- Job: close one side of a drone's frame box and carry the shear between its two decks.
- Datum: y along the fuselage, rear positive; z up from the lower deck's top face.
- Decks: 1.5 thick, inner faces at z = 0 and 52. Both have slots of 14.2 × 1.8 at y = −158, −84, −38, 54 and 132.
- Four spacers set the decks' distance. They stand at y = −134, 12, 96 and 167, with M3 cross threads at z = 13 and 41.
- Nut flanges and screw ends hang 3 below the upper deck at y = 103 and 160.5, in the web's plane.
- A bulkhead ends the room at y = −184.
- Loads at full thrust: 72 N of shear along the length, and 454 N between y = 93 and 117, under a rotor arm's root.
- Mass matters: the aircraft is to weigh 6.2 kg.
- 60 a year.

This is a flat shear panel, so it is laser-cut from 1.5 mm 7075-T6, which enters the 1.8 slots. It is 348 long. Five tabs a side locate it, and eight 3.4 holes take the screws that carry the load. The body is 51.9 high, so the spacers and not the web set the decks' distance.

Five bays are cut into pairs of triangles, which leave diagonals 4.2 wide. With 72 N of shear a diagonal carries 72 × 54 / 37 = 105 N, or 17 MPa. It would buckle at about 290 N.

Under the rotor arm's root the web has only round 22 mm holes. The section left there is 30 × 1.5, so 454 N gives 10 MPa. Two notches, 8 wide and 3.6 deep, clear the nuts and screw ends.

CAD program (CadQuery, mm):

```python
"""Side web. Two screws hold it to each spacer. The spacers tie the decks together, and the web takes their shear.

It is drawn flat: x runs along the fuselage, rear positive, and y up from the lower deck's top face.
The constants and the clamps' screws keep the aircraft's axes: x from its middle to the left, y to the rear,
and z up from the ground, where that face lies at 186."""

import cadquery as cq

CLEAR = {2: 2.4, 2.5: 2.9, 3: 3.4, 4: 4.5}
SHEET = 1.5
DECK_Z, BAY_H = 186, 52
SPACER_X, SPACER_BAR, SPACER_YS = 71, (10, 6), (-134, 12, 96, 167)  # the rear two stand beside the outer root clamps' screws
LOW_SCREW_Z = 199
HIGH_SCREW_Z = 227
WEB_X, WEB_HALF, WEB_TAB, WEB_TAB_YS = SPACER_X - (SPACER_BAR[0] + SHEET) / 2, 174, 14, (-158, -84, -38, 54, 132)
WEB_BAYS = [(-128, -86), (-82, -40), (-36, 6), (18, 52), (56, 90)]  # under the arms' roots and beside the front legs it has only round holes
FRONT_ARM = (41, 105, -50)
REAR_ARM = (40, 166, 31)  # both arms: the root's middle across and along the aircraft, heading from its x
CLAMP_SPAN = 32
CLAMP_PITCH = 32


def clamp_screws(x, y, heading):
    """The places, across and along the aircraft, of the screws round one arm's root."""
    corners = (
        cq.Workplane("XY", origin=(x, y, 0))
        .transformed(rotate=(0, 0, heading))
        .rect(CLAMP_SPAN, CLAMP_PITCH, forConstruction=True)
        .vertices()
    )
    return [v.Center().toTuple()[:2] for v in corners.vals()]


CLAMP_SCREWS = [p for arm in (FRONT_ARM, REAR_ARM) for p in clamp_screws(*arm)]
WEB_SCREWS = [(y, z) for y in SPACER_YS for z in (LOW_SCREW_Z, HIGH_SCREW_Z)]

chord, strut, gap = 6, 3, 0.05

windows = cq.Workplane("XY")
for k, bay in enumerate(WEB_BAYS):
    (y0, y1), way = bay[::(-1) ** k], (-1) ** k
    windows = (
        windows
        .polyline([(y0 + way * strut, chord), (y1, chord), (y1, BAY_H - chord - strut)]).close()
        .polyline([(y0, chord + strut), (y1 - way * strut, BAY_H - chord), (y0, BAY_H - chord)]).close()
    )
windows = windows.extrude(SHEET).edges("|Z").fillet(2.5)

web = (
    cq.Workplane("XY")
    .moveTo(0, BAY_H / 2)
    .rect(2 * WEB_HALF, BAY_H - 2 * gap)
    .extrude(SHEET)
    .pushPoints([(y, BAY_H / 2) for y in WEB_TAB_YS])
    .rect(WEB_TAB, BAY_H + 2 * (SHEET - 0.1))
    .extrude(SHEET)
    .pushPoints([(y, BAY_H - 1.3) for x, y in CLAMP_SCREWS if x > WEB_X - 5])
    .rect(8, 4.6)
    .cutThruAll()
    .pushPoints([(y, z - DECK_Z) for y, z in WEB_SCREWS])
    .circle(CLEAR[3] / 2)
    .cutThruAll()
    .pushPoints([(y, BAY_H / 2) for y in (-156, 117, 146)])
    .circle(22 / 2)
    .cutThruAll()
    .cut(windows)
)

result = web
```
